The rod pulls a folding drone arm against its stop. It joins two cross pins whose axes are 79 mm apart when the latch is shut: a fixed pin 10 mm across, and a pin 8 mm across in the closing lever. Both pins will be tapped M4 right through, to pitches of your choice.

Measured from the fixed pin's axis, the rod lies in an open slot from 40 to 60 mm, 7.4 mm wide at its narrowest. Disc springs and washers, with bores of 5.2 and 5.3 mm, sit on it from 60 to 67 mm and must slide 2.2 mm further out.

Tension is 1.3 kN each time the latch shuts. The fitter sets that tension by changing the pin distance, no more than 0.25 mm a turn, with a spanner and with both pins in place. A lock nut goes against the fixed pin. The latch is washed daily. Quantity: 80,000 a year.

An ordinary M4 thread moves 0.7 mm a turn, too coarse for this setting. So the ends differ: M4 x 0.7 at the fixed pin and M4 x 0.5 at the lever's. Both are right-handed, and one turn of the rod changes the distance by 0.2 mm.

Tension is modest: 1300 N / 8.8 mm² = 148 MPa in the coarse thread. Stainless 420, hardened, resists wear in threads that are worked at every setting.

The body is 6 mm hexagon bar, so a spanner fits without milled flats, and its corners, 6.9 mm across, clear the 7.4 mm slot. Near the lever it is turned to a 5 mm neck, 13 mm long, which guides springs and washers over all their travel. The coarse thread is 19 mm long, for the 10 mm pin and the lock nut. The fine one is 12 mm. Overall length is 88 mm, flush with the far sides of both pins. Sawing and turning are the only shaping steps.

The part in OpenSCAD (millimetres):

```openscad
// Draw rod. z runs toward the lever from the rod's end at the fixed pin, 5 before that pin's axis.

$fn = 96;

PIN_D = 10;
BARREL_D = 8;
LATCH_PINS = 79;
ROD_AF = 6;

ROD_LENGTH = LATCH_PINS + (PIN_D + BARREL_D) / 2;
ROD_THREADS = [19, 12];
ROD_NECK = [5, ROD_LENGTH - ROD_THREADS[1] - 13];  // it guides the disc springs

union() {
    translate([0, 0, ROD_THREADS[0]])
        cylinder(r = ROD_AF / 2 / cos(30), h = ROD_NECK[1] - ROD_THREADS[0], $fn = 6);
    translate([0, 0, ROD_NECK[1]])
        cylinder(d = ROD_NECK[0], h = ROD_LENGTH - ROD_THREADS[1] - ROD_NECK[1]);
    rotate_extrude()
        polygon([
            [0, 0], [1.5, 0], [2, 0.5],
            [2, ROD_LENGTH - 0.5], [1.5, ROD_LENGTH], [0, ROD_LENGTH]
        ]);
}
```
